A rocker arm on an indoor vehicle carries a drive wheel at one end and a caster at the other, and swings about this part by some 4° either way. The arm is a 6 mm steel plate with a 12 mm reamed hole, and the part moves with it. From the arm's inner face inward, two flanged bronze bushes of 12 mm bore sit in a fixed block and measure 44 mm over their flanges. The wheel pushes up with as much as 250 N, 26 mm outside that face, while a spring pushes down with 153 N, 18 mm inside it. The caster pushes up too: at worst, swivelled outward, with 270 N, 14 mm outside that face. The arm must not slide off, yet should come off the block for repair. Make 400 a year.

With the caster swivelled outward, all three forces bend the pin the same way at the arm's inner face: 250 x 26 + 153 x 18 + 270 x 14 = 13.0 Nm. On a diameter of 11.93 mm that is about 78 MPa. S355 carries it more than four times over, and it welds well, which matters because the pin is welded into the arm.

It is turned from bar. A head 18 mm across and 3 mm thick lies on the arm's outer face and gives the weld a full circle. The shank is 0.07 mm under the bushes' bore, which leaves running clearance after zinc plating.

A groove 9 mm in diameter for a standard clip begins 44.5 mm from the arm's inner face, so the bushes have 0.5 mm of end play. The groove lies beyond the bushes, where the pin isn't bent. Once the spring is out, removing the clip frees the arm.

The model, in CadQuery:

```python
"""Pivot pin."""

import cadquery as cq

EDGE = 0.5  # chamfer on the pin's tip and head
SWING_THICK = 6
PIVOT_R = 6
BLOCK_SIZE = (60, 40, 32)
BUSH_FLANGE = 2

CLIP_Z = -BLOCK_SIZE[1] - 2 * BUSH_FLANGE - 0.5


def pivot_pin_section():
    journal, groove, end = PIVOT_R - 0.035, CLIP_Z - 1.15, CLIP_Z - 4  # groove for DIN 6799 9
    return [(0, end), (journal, end), (journal, groove), (4.5, groove), (4.5, CLIP_Z), (journal, CLIP_Z), (journal, SWING_THICK),
            (9, SWING_THICK), (9, SWING_THICK + 3), (0, SWING_THICK + 3)]


def make_pivot_pin():
    return (
        cq.Workplane("XZ")
        .polyline(pivot_pin_section())
        .close()
        .revolve(360, (0, 0), (0, 1))
        .faces("<Z or >Z")
        .edges()
        .chamfer(EDGE)
    )


result = make_pivot_pin()
```
